Tools for a glaze-spraying robot bolt to this part, which turns with the output of the last reducer. Its tool side must follow ISO 9409-1-50-4-M6: 63 mm outside, a 31.5 mm bore, four M6 threads on a 50 mm circle and a 6 mm pin hole. With the reducer's output face as zero, there are eight M4 threads, 6 mm deep, on a 46 mm circle, a central recess 31 mm wide and 4 mm deep, and a 4 mm dowel that stands out 6 mm between two of the threads. The reducer's input shaft, 26 mm across, runs through the recess at 50 times this part's speed and stands 1 mm out of the output face. A lip seal runs on the 63 mm outside from 1 to 8 mm, and the fixed cap round it ends at 8 mm, with a 3 mm wide zero groove in its front, 15 degrees round from the pin hole at zero. The load is 15 kg, 100 mm beyond the tool face, and up to 45 N m of torque. Wet, abrasive glaze covers it. 300 are needed a year.

Glaze wets this part and its seal track, so it must neither rust nor wear. It is turned from stainless 304, ground on the track, then hard-chromed, since 304 alone is too soft under a gritty seal lip. Bores and threads are masked.

It is 16 mm thick, which puts the tool face 8 mm in front of the cap. A pilot 3 mm long centres it in the reducer's recess, and a slot takes the dowel, so the two do not fight. The pilot is hollow, 27 mm wide and 5 mm deep, which clears the input shaft by 0.5 mm all round and 1 mm at its end.

Eight M4 screws hold it from the front, with heads sunk 5 mm so that tools lie flat. They stand between the M6 threads and the pin hole, with almost 3 mm of metal left. At 45 N m each carries 45 / 0.023 / 8 = 245 N by friction.

The M6 threads are blind, 9 mm deep, so no glaze gets through them to the reducer. A small groove marks zero.

CAD program (build123d, mm):

```python
"""Tool flange. z runs from the wrist's centre toward the tool: the reducer's output face, the brief's zero, is at z = 114, and the tool face at z = 130."""

import math
from dataclasses import dataclass
from build123d import *

WRIST_L = 130
DOWEL_SLOT = 2


@dataclass(frozen=True)
class StrainWave:
    """A hollow strain wave unit; z runs from the seat of its flange toward the output."""
    od: float
    flange: float
    pcd: float
    hole: float
    body: float
    depth: float
    out_z: float
    in_z: float
    bore: float
    shaft: float
    out_d: float
    out_pcd: float
    out_n: int
    out_m: float
    in_d: float
    in_pcd: float
    in_m: float


SIZE_20 = StrainWave(95, 8, 84, 3.5, 74, 25.5, 19, -31.5, 21, 26, 62, 46, 8, 4, 34, 27.5, 3)
PILOT_LIP = 3
WAVE_DOWEL = (4, 12)
NOSE_SEAT = 95
CAP_TOP = 122
FLANGE_MARK_TURN = 15
TOOL_D, TOOL_PCD, TOOL_BORE, TOOL_BORE_L, TOOL_PIN = 63, 50, 31.5, 6, 6  # ISO 9409-1-50-4-M6
GROOVE_MARK = (3, 2)  # width and depth; a gauge blade in two such grooves sets the zero of roll, bend or flange
FIT = 0.03
CHROME = 0.04  # hard chrome, 65 HRC, on the ground tracks of the wrist's two outer seals and on all of their pieces that the glaze wets; seats and threads are masked
PITCH = {3: 0.5, 4: 0.7, 5: 0.8, 6: 1, 8: 1.25, 10: 1.5, 12: 1.75, 16: 2}
CLEAR = {3: 3.4, 4: 4.5, 5: 5.5, 6: 6.6, 8: 9, 10: 11, 12: 13.5, 16: 18}
LEAD_IN = 0.5
SLOT_PLAY = 0.04


def sin(degrees):
    return math.sin(math.radians(degrees))


def cos(degrees):
    return math.cos(math.radians(degrees))


def ring(pcd, count, start=0, about=(0, 0)):
    return [(about[0] + pcd / 2 * cos(start + 360 * k / count), about[1] + pcd / 2 * sin(start + 360 * k / count)) for k in range(count)]


def mirrored(spots):
    """The same places, seen from the other side."""
    return [(x, -y) for x, y in spots]


def dowel_spot(unit, turn=0):
    """The dowel of a reducer's output stands between two of its screws."""
    return ring(unit.out_pcd, 1, turn + 1.5 * 360 / unit.out_n)


def dowel_slot(face, spots, dowel):
    """It takes the half of the dowel that stands out of a reducer's output"""
    d, length = dowel
    return Slot(face, spots, d, length / 2 + 1)


def facing(way, at):
    """The plane through a point that looks along an axis of the piece."""
    x_dir, z_dir = {"+Z": ((1, 0, 0), (0, 0, 1)), "-Z": ((1, 0, 0), (0, 0, -1)), "+Y": ((1, 0, 0), (0, 1, 0)),
                    "-Y": ((1, 0, 0), (0, -1, 0)), "+X": ((0, 1, 0), (1, 0, 0)), "-X": ((0, 1, 0), (-1, 0, 0))}[way]
    return Plane(origin=at, x_dir=x_dir, z_dir=z_dir)


def level(z):
    return facing("+Z", (0, 0, z))


def outline(corners):
    """A polygon; a third number rounds that corner."""
    clockwise = sum(a[0] * b[1] - a[1] * b[0] for a, b in zip(corners, [*corners[1:], corners[0]])) < 0
    with BuildSketch() as sketch:
        Polygon(*[c[:2] for c in corners[::-1 if clockwise else 1]], align=None)
        for c in corners:
            if len(c) > 2:
                fillet(sketch.vertices().sort_by_distance((c[0], c[1], 0))[0], c[2])
    return sketch.sketch


def stadium(length, r):
    with BuildSketch() as sketch:
        with Locations((length / 2, 0)):
            SlotCenterToCenter(length, 2 * r)
    return sketch.sketch


def pad(sketch, plane, height, draft=0, edge=0, mode=Mode.ADD):
    """Extrudes a sketch from a plane, with draft and a rounded far edge; a negative height goes the other way."""
    solid = Solid.extrude_taper(sketch.face(), (0, 0, abs(height)), draft) if draft else Solid.extrude(sketch.face(), (0, 0, abs(height)))
    if edge:
        solid = solid.fillet(edge, solid.faces().sort_by(Axis.Z)[-1].edges())
    solid = (solid.mirror(Plane.XY) if height < 0 else solid).moved(plane.location)
    return solid if mode == Mode.PRIVATE else add(solid, mode=mode)


def turned(profile, plane=Plane.XY, mode=Mode.ADD):
    """Revolves a profile of (radius, height) corners about the plane's normal."""
    solid = Solid.revolve(outline(profile).face().moved(Plane.XZ.location), 360, Axis.Z).moved(plane.location)
    return solid if mode == Mode.PRIVATE else add(solid, mode=mode)


def broken(profile, size=LEAD_IN):
    """The same profile with a chamfer on each corner that is marked "c"."""
    out = []
    for before, here, after in zip(profile[-1:] + profile[:-1], profile, profile[1:] + profile[:1]):
        if here[2:] == ("c",):
            for other in (before, after):
                run = math.dist(here[:2], other[:2])
                out.append((here[0] + (other[0] - here[0]) * size / run, here[1] + (other[1] - here[1]) * size / run))
        else:
            out.append(here)
    return out


@dataclass
class Holes:
    """Holes that go into a face. kind: clear (through), drill, ream, tap, tap through, seat (flat floor), bore (a seat that fits, with a lead-in)."""
    on: Plane
    spots: list
    d: float
    depth: float
    kind: str = "clear"
    above: float = 0  # metal over the face that is cleared as well
    pitch: float = 0
    inner: float = 0  # a seat that is a ring keeps this diameter standing

    def __post_init__(self):
        if self.kind.startswith("tap") and not self.pitch:
            self.pitch = PITCH[self.d]

    @property
    def drill(self):
        return {"tap": round((self.d - self.pitch) * 20) / 20, "ream": self.d - 0.25}.get(self.kind.split()[0], self.d)

    @property
    def drilled(self):
        return self.depth + {"tap": 3 * self.pitch, "ream": 2}.get(self.kind, 0)

    def cut(self, stock=0):
        r, core, low = self.d / 2 - stock, self.drill / 2, stock - self.depth
        profile = [(r, self.above + stock), (r, low)]
        if self.kind == "bore" and not stock:
            profile = [(r + LEAD_IN, 0), (r, -LEAD_IN), (r, low)]
        if self.kind in ("tap", "ream"):
            profile += [(core, low), (core, -self.drilled)]
        tip = -self.drilled - 0.6 * core if self.kind in ("tap", "ream", "drill") else low
        tool = turned([(self.inner / 2, profile[0][1]), *profile, (self.inner / 2, tip)], mode=Mode.PRIVATE)
        add([tool.moved(place) for place in self.places()], mode=Mode.SUBTRACT)

    def places(self, lift=0):
        return [self.on.location * Pos(x, y, lift) for x, y in self.spots]

    def threads(self):
        return [{"male": False, "d": self.d, "pitch": self.pitch, "from": tuple(a.position), "to": tuple(b.position)} for a, b in zip(self.places(), self.places(-self.depth))]


@dataclass
class Slot(Holes):
    """A dowel's slot. It points at the pilot on its plane's origin: the pilot centres the piece, and the slot's flanks only clock it. kind: slot, slot through."""
    kind: str = "slot"

    @property
    def drill(self):
        return self.d - 0.5

    @property
    def start(self):
        (x, y), = self.spots
        return Plane(self.places()[0] * Rot(0, 0, math.degrees(math.atan2(y, x))) * Pos(-DOWEL_SLOT / 2, 0))

    def cut(self, stock=0):
        pad(stadium(DOWEL_SLOT, (self.d + SLOT_PLAY) / 2), self.start, -self.depth, mode=Mode.SUBTRACT)
        if self.kind == "slot":
            Holes(self.on, self.spots, self.drill, self.depth, "drill").cut()


@dataclass
class Groove:
    """A zero mark, from the plane's origin along its x."""
    on: Plane
    length: float

    def cut(self):
        width, depth = GROOVE_MARK
        pad(stadium(self.length, width / 2), self.on.offset(-depth), depth + 1, mode=Mode.SUBTRACT)


def cut(patterns, stock=0):
    for pattern in patterns.values():
        pattern.cut(stock)


TOOL_FROM = NOSE_SEAT + SIZE_20.out_z
TOOL_TRACK_R = TOOL_D / 2 - 0.01 - CHROME  # h8 when plated
TOOL_FLANGE = broken([(0, TOOL_FROM + 2), (13.5, TOOL_FROM + 2), (13.5, TOOL_FROM - PILOT_LIP), (15.5 - FIT / 2, TOOL_FROM - PILOT_LIP, "c"), (15.5 - FIT / 2, TOOL_FROM), (TOOL_TRACK_R, TOOL_FROM, "c"), (TOOL_TRACK_R, WRIST_L, "c"),
                      (TOOL_BORE / 2, WRIST_L, "c"), (TOOL_BORE / 2, WRIST_L - TOOL_BORE_L), (0, WRIST_L - TOOL_BORE_L)])
TOOL_SCREWS, TOOL_THREADS = ring(SIZE_20.out_pcd, 8, 22.5), ring(TOOL_PCD, 4, 45)
TOOL_HOLES = {"head seats": Holes(level(WRIST_L), TOOL_SCREWS, 7.5, 5, "seat"), "screws": Holes(level(WRIST_L - 5), TOOL_SCREWS, CLEAR[4], WRIST_L - 5 - TOOL_FROM),
              "tool screws": Holes(level(WRIST_L), TOOL_THREADS, 6, 9, "tap"), "pin": Holes(level(WRIST_L), [(TOOL_PCD / 2, 0)], TOOL_PIN, 7, "ream"),
              "output dowel": dowel_slot(facing("-Z", (0, 0, TOOL_FROM)), mirrored(dowel_spot(SIZE_20, 22.5)), WAVE_DOWEL)}
CAP_MARK, TOOL_MARK = (Groove(Plane(Rot(0, 0, FLANGE_MARK_TURN) * Pos(r, 0, z)), length) for r, z, length in ((41, CAP_TOP, 8), (29.5, WRIST_L, 3)))
profile = TOOL_FLANGE
holes = TOOL_HOLES
mark = TOOL_MARK

with BuildPart() as piece:
    turned(profile)
    cut(holes or {})
    if mark:
        mark.cut()

result = piece.part
```
